A gas-loaded cylinder balances a robot's arm by pulling on a pin. This piece connects the piston rod to that pin.

- Pin: 40 mm in diameter, in a spherical plain bearing 62 mm outside, with an outer ring 22 mm wide.
- Rod: M24 × 2 end, thread length 34 mm. Its shoulder sits 90 mm from the pin's centre.
- The piece works in a slot 56 mm wide. The slot's floor is 50 mm from the pin's centre, and the piece swings past it until the rod leans 14° toward the floor.
- Pull: 38 kN in normal work, 51 kN in a fast stroke, and 76 kN if the safety disc has to open.
- The bearing must be replaceable.
- 400 a year, indoors.

The pull is steady and in one direction, so plain S235 will do if the section round the bearing is generous. I mill the eye from 48 mm thick stock, which leaves 4 mm on each side of the slot.

The head is 84 mm wide and rounded, so it clears the slot's floor by about 8 mm for most of its swing. At the end, where the rod leans 14° toward the floor, the corner where the shank begins comes closest, and about 6.5 mm remains. Across the bearing about 1,130 mm² of steel remains: 51 kN gives 45 MPa, and 76 kN gives 67 MPa, well below yield.

The bearing sits in the middle of the thickness. Its 62 mm bore is cut from one side only, 35 mm deep, and ends on a shoulder; a circlip holds the other side. A 56 mm hole continues through, so an old bearing can be pressed out.

The shank tapers to 40 mm at the rod. Its M24 × 2 thread is 38 mm deep, so the rod meets its shoulder before the thread runs out. About 8 mm of metal stays between the drilled hole and the bearing's bore.

The model, in CadQuery:

```python
"""Rod eye."""

import math
import cadquery as cq

JIG_POINT = 118
LEAD_IN = 1  # chamfer at the mouth of a seat
SNUG = 0.012

BORE_CLIPS = {62: (65, 2)}  # DIN 472 by bore: groove, thickness

EYE_WIDTH = 48
EYE_BORE = 62
EYE_OUTER = 22
EYE_SHOULDER, EYE_CLIP_Z = (EYE_WIDTH - EYE_OUTER) / 2, (EYE_WIDTH + EYE_OUTER) / 2
ROD_THREAD = 24
ROD_THREAD_PITCH = 2
ROD_END_SHANK = 90
ROD_THREAD_LENGTH = 34
ROD_EYE = [(-20, -ROD_END_SHANK), (20, -ROD_END_SHANK), (42, -12), (42, 42), (-42, 42), (-42, -12)]

# Blank, with the neck and then the head rounded
eye = (
    cq.Workplane("XY")
    .polyline(ROD_EYE).close()
    .extrude(EYE_WIDTH)
    .edges("|Z and (not <Y) and (not >Y)").fillet(20)
    .edges("|Z and >Y").fillet(41.5)
)

# Stepped bore
eye = (
    eye.faces(">Z").workplane(origin=(0, 0, 0))
    .cboreHole(EYE_BORE - 6, EYE_BORE - SNUG, EYE_WIDTH - EYE_SHOULDER)
    .edges(cq.selectors.NearestToPointSelector((0, 0, EYE_WIDTH)))
    .chamfer(LEAD_IN)
)

# Clip groove
root, thickness = BORE_CLIPS[EYE_BORE]
groove = (
    cq.Workplane("XY", origin=(0, 0, EYE_CLIP_Z))
    .circle(root / 2)
    .extrude(thickness + 0.15)
)

# Tapped hole for the rod, in the end of the shank
core = (ROD_THREAD - ROD_THREAD_PITCH) / 2
depth = ROD_THREAD_LENGTH + 4
drilled = depth + 3 * ROD_THREAD_PITCH
rod_hole = (
    cq.Workplane("XY", origin=(0, -ROD_END_SHANK, EYE_WIDTH / 2))
    .polyline([
        (0, 0),
        (ROD_THREAD / 2, 0),
        (ROD_THREAD / 2, depth),
        (core, depth),
        (core, drilled),
        (0, drilled + core / math.tan(math.radians(JIG_POINT / 2))),
    ])
    .close()
    .revolve(360, (0, 0, 0), (0, 1, 0))
)

result = eye.cut(groove).cut(rod_hole)
```
